- Runs along the top of one side wall of a gantry router and carries the rail and rack of the moving bridge.
- Datum: the wall's front end and centreline. Posts 250 mm wide and 150 long stand under it, centred at 75 and 3,825. Struts 100 long stand at 1,025, 1,950 and 2,875. All are cut to suit its depth.
- Its top is 1,260 above the floor. Seats and switch flags on it lie between 70 inboard and 98 outboard; the rail runs 50 inboard.
- The bridge's truck runs back to 4,010. Behind it a rail cover folds to 180, with a 2 mm frame at each end. The rear end stop reaches 4,135.
- Load: 6.6 kN from the truck, anywhere along its run.
- Dusty workshop; 60 a year.

The bridge must run on a straight support, so the beam is one length of 250 x 200 x 6 S235 hollow section, sawn and welded to posts and struts.

It is 4,220 mm long. The truck, the folded cover and its two frames need 4,010 + 180 + 4 = 4,194 mm.

The tube is as wide as the posts. Its corners are rounded to 12 mm, which leaves 113 mm of flat on each side of the centreline, enough for the flags at 98.

Midway between struts 925 mm apart, 6.6 kN gives 1.5 kN m and about 4.5 MPa. The beam bends less than 0.02 mm. The rail stands away from the side walls, though, so the 6 mm top wall will give more than that. This needs measuring under load.

The model, in build123d:

```python
"""Top beam."""

from build123d import *

LENGTH = 3900
WALL = 250
TOP_BEAM = (WALL, 200, 6)
OVERHANG = 320  # of the top beams behind the rear posts
CUT = Mode.SUBTRACT


def tube(section, length, start=0):
    """Cold-formed hollow section along z, EN 10219."""
    width, height, wall = section
    with BuildSketch(Plane.XY.offset(start)) as profile:
        RectangleRounded(width, height, 2 * wall)
        RectangleRounded(width - 2 * wall, height - 2 * wall, wall, mode=CUT)
    extrude(profile.sketch, amount=length)


section = TOP_BEAM
length = LENGTH + OVERHANG

with BuildPart() as piece:
    tube(section, length)

result = piece.part
```
